Inside a tilting camera head, this part ties camera and lamp to the servo that moves them.

Datum is the tilt axis; distances are forward, then up. The servo's side faces are 32 mm apart, its nose at 35.1. Both faces take 2 mm tapping screws 10.25 above and below the axis: one face at 8.3 and 29, the other at 8.3 and 32.75. Keep off its label (14 mm wide, out to 34.3), a hump (18.4 mm wide, from 17.6 to 29.7), the plug sockets at 13.7 and the 19.2 mm discs on the axis. The yoke's cheeks are 37.2 mm apart.

The camera board has M2 holes on 21 x 12.5 mm and a 14 mm square lens block. It is 3.8 mm deep with its rear connector, and its ribbon must turn upwards behind it. The lamp has an M10 stem and an 18 mm head. A cover fixes to both sides with M2.5 screws, 16.3 up, at 16 and 36. It may carry 0.2 kg. Yearly need: 2,000.

A U wraps the servo with two bends, and at 2,000 a year it needs no die of its own: laser-cut 1.5 mm 5052, arms bent back, tumbled, anodised black. The arms are 32.2 mm apart inside, 0.1 mm of play on each side of the servo, which the screws draw in. Outside it measures 35.2, so it passes between the cheeks.

Both arms have the same five holes, so each suits either face of the servo and uses three of them. The two at 29 break 0.25 mm through the edge cut for the hump; the mouth is 1.4 mm wide, so a 2 mm screw can't slip out. Their edges step round label, hump, sockets and discs.

The front stands 53 mm ahead of the axis. With the camera behind it on 1.6 mm nuts, 11 mm is left to the servo's nose for the ribbon to turn up. The lens looks through a 15 mm square window, and the lamp sits above it in a 10.2 mm hole.

The sheet alone holds only three turns of M2.5, so 4.2 mm holes take steel clinch nuts, pressed in after anodising. Nuts of this size need 4.8 mm from their centres to any edge, or the edge may bulge and the grip suffer. So the arms rise to 21.1 mm, and the step over the sockets, under the rear nut, lies at 11.5 mm: 4.8 mm from the nuts' centres in both places. Arms up to 20.5 mm and a step at 12 mm would leave only 4.2 and 4.3 mm.

CAD program (CadQuery, mm):

```python
"""Camera carrier."""

import math

import cadquery as cq

SHEET = 1.5
BEND_R = 1.5
BEND_OUT = BEND_R + SHEET
M2_CLEAR = 2.2
FORK_PLAY = 0.1  # on each side of what a bent fork slides over; its screws draw it in
SERVO_FACE = 16
SERVO_HOLE_Y, HOLE_NEAR, HOLE_LABEL, HOLE_BACK = 10.25, -8.3, -29, -32.75
CARRIER_FRONT = -53
CARRIER_INSIDE = SERVO_FACE + FORK_PLAY
CARRIER_HALF = CARRIER_INSIDE + SHEET
CARRIER_LOW, CARRIER_HIGH, CARRIER_PEAK = -12, 21.1, 27.5
LENS_Z = 2
LENS_WINDOW = 15
CAMERA_HOLES = [(j * 10.5, LENS_Z + k * 6.25) for j in (-1, 1) for k in (-1, 1)]  # camera pattern, 21 x 12.5
LAMP_Z = 19.5
LAMP_THREAD = 10
ARM_OUTLINE = [(CARRIER_FRONT + BEND_OUT, CARRIER_LOW, 0), (-38.2, CARRIER_LOW, 0.5), (-36.3, -13.9, 1), (-26.2, -13.9, 1), (-26.2, -9.4, 0.3),
               (-30.3, -9.4, 0), (-30.3, -7.4, 0.5), (-35.5, -7.4, 0.5), (-35.5, 7.4, 0.5), (-30.3, 7.4, 0.5), (-30.3, 9.4, 0),
               (-18.5, 9.4, 1), (-17.4, 10.5, 1), (-17.4, 11.5, 0.5), (-11.4, 11.5, 0.5), (-11.4, 7.6, 1), (-7.3, 7.6, 1), (-5.5, 9.4, 1),
               (-5.5, 16, 1), (-10, CARRIER_HIGH, 1), (CARRIER_FRONT + BEND_OUT, CARRIER_HIGH, 0)]
HOOD_SCREWS = [(-36, 16.3), (-16, 16.3)]
CLINCH_HOLE = 4.2  # for M2.5 nuts, which need 4.8 from their centres to any edge


def outline(corners):
    """A face from corners given as x, y, radius."""
    points = [c[:2] for c in corners]
    face = cq.Sketch().polygon(points + points[:1])
    for x, y, radius in corners:
        if radius:
            face = face.reset().vertices(cq.selectors.NearestToPointSelector((x, y, 0))).fillet(radius)
    return face.reset()


def bend(centre, low, high):
    """The quarter bend in the sheet between front and arm, from low to high."""
    x, y = centre
    diagonal = math.sqrt(0.5)
    return (
        cq.Workplane("XY", origin=(0, 0, low))
        .moveTo(x - BEND_OUT, y)
        .threePointArc((x - BEND_OUT * diagonal, y - BEND_OUT * diagonal), (x, y - BEND_OUT))
        .lineTo(x, y - BEND_R)
        .threePointArc((x - BEND_R * diagonal, y - BEND_R * diagonal), (x - BEND_R, y))
        .close()
        .extrude(high - low)
    )


def carrier_face():
    """The front that holds camera and lamp."""
    half, neck = CARRIER_HALF - BEND_OUT, CARRIER_PEAK - CARRIER_HIGH
    right = [(half, CARRIER_LOW, 0), (half, CARRIER_HIGH, 0), (half - neck, CARRIER_PEAK, 2)]
    window = cq.Sketch().rect(LENS_WINDOW, LENS_WINDOW).vertices().fillet(1).reset()
    return (
        outline(right + [(-y, z, r) for y, z, r in right[::-1]])
        .push([(0, LENS_Z)])
        .face(window, mode="s")
        .reset()
        .push([(0, LAMP_Z)])
        .circle(LAMP_THREAD / 2 + 0.1, mode="s")
        .reset()
        .push(CAMERA_HOLES)
        .circle(M2_CLEAR / 2, mode="s")
        .reset()
    )


def carrier_arm():
    """One arm, with the holes for either face of the servo."""
    return (
        outline(ARM_OUTLINE)
        .push([(HOLE_NEAR, SERVO_HOLE_Y)] + [(x, k * SERVO_HOLE_Y) for x in (HOLE_LABEL, HOLE_BACK) for k in (-1, 1)])
        .circle(M2_CLEAR / 2, mode="s")
        .reset()
    )


arm = (
    cq.Workplane("XZ")
    .workplane(offset=CARRIER_INSIDE)
    .placeSketch(carrier_arm())
    .extrude(SHEET)
    .faces("<Y")
    .workplane(origin=(0, 0, 0))
    .pushPoints(HOOD_SCREWS)
    .hole(CLINCH_HOLE, SHEET)
)
side = arm.union(bend((CARRIER_FRONT + BEND_OUT, BEND_OUT - CARRIER_HALF), CARRIER_LOW, CARRIER_HIGH))
front = cq.Workplane("YZ").workplane(offset=CARRIER_FRONT).placeSketch(carrier_face()).extrude(SHEET)

result = front.union(side).union(side.mirror("XZ"))
```
